The hot little motor of a toy aeroplane must not touch the foam that carries it. This part goes between them.
- Motor: can 8.5 mm across, 20 long, shaft pointing aft. Two leads leave its front end with a plug already fitted, 5.9 × 3.6 mm.
- Foam bore: 10.5 mm across at its floor, 10.8 at its mouth, 11 deep. The floor has a hole 6 mm across. A slot 2.4 mm wide runs down from hole and bore and is open aft: the leads are laid into it from behind, so the plug need not pass the hole in the foam.
- Thrust pushes the motor forward with 0.3 N. The torque reaches 4 mN·m if the propeller jams.
- The can loses 3 W at full power and may reach 90 °C. The propeller's draught passes just behind the bore.
- The motor goes in by hand press, without glue.
- 100,000 a year.

Polypropylene would soften round a can at 90 °C, so I use nylon with 30% glass, injection moulded as a thin cup. The wall is about 0.9 mm, and the outside widens from 10.4 to 10.7 mm, which is draft and fits the bore.

Only four straight ribs touch the can's side. They stand on an 8.4 mm circle, so an 8.5 can crushes each by 0.05 mm. The air gap behind them slows the heat. To hold 4 mN·m at a radius of 4.25 mm they need about 1 N of friction. The ribs have tapered ends to start the can straight.

The cup takes 10 mm of the can and leaves the other half bare in the draught. A floor 0.9 mm thick takes the thrust. Its hole, 7.2 mm, passes the plug, whose diagonal is 6.9.

CAD program (build123d, mm):

```python
"""Motor holder."""

from build123d import *

ROOT_R = 0.3  # inside corners of the injection mouldings
MOTOR_L = 20
HOLDER_FLOOR, HOLDER_HOLE, HOLDER_D, HOLDER_MOUTH_D = 0.9, 7.2, 10.4, 10.7  # the hole passes the plug
HOLDER_BORE, HOLDER_MOUTH_BORE = 8.7, 8.9  # clear of the can, which only the ribs touch
HOLDER_L = HOLDER_FLOOR + MOTOR_L / 2  # half of the can stands bare in the propeller's draught
HOLDER_SEAT, HOLDER_RIB_L, HOLDER_RIB_D, HOLDER_RIBS = 8.4, 8.5, 0.8, 4  # straight crush ribs, 0.1 press on the 8520 can
ON_FLOOR = (Align.CENTER, Align.CENTER, Align.MIN)

with BuildPart() as holder:
    with BuildSketch(Plane.XZ) as wall:
        Polygon((HOLDER_HOLE / 2, 0), (HOLDER_D / 2 - 0.3, 0), (HOLDER_D / 2, 0.3), (HOLDER_MOUTH_D / 2, HOLDER_L),
                (HOLDER_MOUTH_BORE / 2 + 0.3, HOLDER_L), (HOLDER_MOUTH_BORE / 2, HOLDER_L - 0.5),
                (HOLDER_BORE / 2, HOLDER_FLOOR), (HOLDER_HOLE / 2 + 0.05, HOLDER_FLOOR), align=None)
        fillet(wall.vertices().sort_by_distance((HOLDER_BORE / 2, HOLDER_FLOOR))[0], ROOT_R)
    revolve(axis=Axis.Z)
    with Locations((0, 0, HOLDER_FLOOR)), PolarLocations((HOLDER_SEAT + HOLDER_RIB_D) / 2, HOLDER_RIBS, 45):
        Cylinder(HOLDER_RIB_D / 2, HOLDER_RIB_L, align=ON_FLOOR)
        with Locations((0, 0, HOLDER_RIB_L)):  # lead-in
            Cone(HOLDER_RIB_D / 2, 0.05, 1, align=ON_FLOOR)

result = holder.part
```
